4,000 of these are needed a year, four for each gripper. The part ties a swinging finger holder to a fixed bracket and so makes the finger turn as the piston moves.

- It joins two parallel pivots, 21 mm apart.
- At each pivot it carries a ball bearing: 7 mm outside, 3 mm wide, with a flange of 8.1 mm by 0.8 mm on the outer end. The bearings are bonded in.
- It pushes or pulls with up to 62 N along the line between the pivots.
- The holder's flat face lies 1.0 mm beyond the bearings' inner ends. The link must not rub on it.
- Screw heads on the holder leave 9 mm of free radius round that pivot.
- The bearings must run parallel, or the pair of links on each finger will bind.
- Dust and damp wiping, with no greasing.

The bearing sets the thickness. Under its flange 2.2 mm of outer ring remains, so a 1.9 mm sheet seats the ring almost fully and still lies 0.3 mm behind its inner end. That leaves 1.3 mm to the holder's face.

The load is small. With a width of 12 mm there are 2.5 mm of metal on each side of the seat, and 62 N over 2 × 2.5 × 1.9 mm² is under 7 MPa. The round ends have a radius of 6 mm, inside the 9 mm available.

The outline is laser-cut from stainless 304. Both seats are then reamed to 7.02 mm in one jig, which keeps them parallel and 21 mm apart. This slip fit leaves room for the bond and doesn't squeeze the balls. The seats are chamfered 0.3 mm on the flange side only, so that the flange sits flat.

CAD program (build123d, mm):

```python
"""Link."""

from build123d import *

EDGE = 0.3  # lead-ins and broken edges
SHEET = 1.9
LINK_PITCH, LINK_WIDE = 21, 12  # between the two pivots, and across the link
BEARING_D = 7
BEARING_SEAT = BEARING_D + 0.02  # a slip fit, to bond; a press would take up the balls' play
PIN_SEAT = 4.5


def seat_edges(shape):
    return [e for e in shape.edges().filter_by(GeomType.CIRCLE) if round(2 * e.radius, 2) in (BEARING_SEAT, PIN_SEAT)]


with BuildPart() as link:
    with BuildSketch():
        SlotCenterToCenter(LINK_PITCH, LINK_WIDE)
    extrude(amount=SHEET)
    with GridLocations(LINK_PITCH, 0, 2, 1):
        Hole(BEARING_SEAT / 2)
    chamfer(seat_edges(link.faces().sort_by(Axis.Z)[-1]), EDGE)

result = link.part
```
